On the sloping front of a cooking machine, a hand-moved rider sets the heat in nine positions 19 mm apart, and this part guides it, shows the positions and lets it click into each. The rider is 18 mm long with a 20.2 x 6.2 mm opening of 2.8 mm corner radius, and it carries a 3 mm sprung ball that presses on the guide's lower edge; it must stay clear of the panel, 1 mm behind it, when a hand pushes with 100 N. Two holders have their inner faces 85 mm to each side of the middle, with sockets 4 mm deep of the same opening; hands are wet and greasy, and 1,000 are needed a year.

Flat bar of 304, 20 x 6 mm with rounded edges, fits the rider's opening with 0.2 mm of play and needs no machining along its length. It is sawn to 178 mm, so that each end fills its 4 mm socket.

The thickness keeps the rider off the panel. With 100 N in the middle of a 170 mm span, the bar bends 100 x 170^3 / (48 x 193,000 x 320) = 0.17 mm, well inside the 1 mm gap. The 320 mm^4 allow for the rounded edges.

Nine ticks, 9 mm long and 1 mm wide, are engraved 0.3 mm into the front face, where wiping can't remove them as it would print. Below each tick, the lower edge has a conical dimple 2 mm wide and 0.6 deep. The 3 mm ball sinks into it far enough to click, yet rides out along the cone when pushed.

CAD program (FreeCAD, mm):

```python
"""Slider bar. Round-edged flat bar with a tick at each of the nine steps, and under each a dimple for the detent."""

import FreeCAD as App
import Part
from FreeCAD import Vector

ENGRAVE = 0.3
STEP = 19
STEPS = 9
BAR_W = 20
BAR_T = 6
BAR_R = 2.8
BAR_SOCKET = 4
DIMPLE_D = 2
RIDER = (18, 31, 15)
SLIDER_TRAVEL = STEP * (STEPS - 1) / 2
END_X = SLIDER_TRAVEL + RIDER[0] / 2

STEP_XS = [k * STEP - SLIDER_TRAVEL for k in range(STEPS)]
BAR_TICK, BAR_DIMPLE = (1, 9), 0.6


def tick(x):
    r = BAR_TICK[0] / 2
    end = BAR_TICK[1] / 2
    y = end - r
    z = BAR_T / 2
    a, b = Vector(x + r, -y, z), Vector(x + r, y, z)
    c, d = Vector(x - r, y, z), Vector(x - r, -y, z)
    outline = Part.Wire([
        Part.LineSegment(a, b).toShape(),
        Part.Arc(b, Vector(x, end, z), c).toShape(),
        Part.LineSegment(c, d).toShape(),
        Part.Arc(d, Vector(x, -end, z), a).toShape(),
    ])
    return Part.Face(outline).extrude(Vector(0, 0, -ENGRAVE))


half_length = END_X + BAR_SOCKET
bar = Part.makeBox(2 * half_length, BAR_W, BAR_T, Vector(-half_length, -BAR_W / 2, -BAR_T / 2))
long_edges = [e for e in bar.Edges if e.BoundBox.XLength > half_length]
bar = bar.makeFillet(BAR_R, long_edges)

for x in STEP_XS:
    bar = bar.cut(tick(x))
    dimple = Part.makeCone(DIMPLE_D / 2, 0, BAR_DIMPLE, Vector(x, -BAR_W / 2, 0), Vector(0, 1, 0))
    bar = bar.cut(dimple)

result = bar
Part.show(result)
```
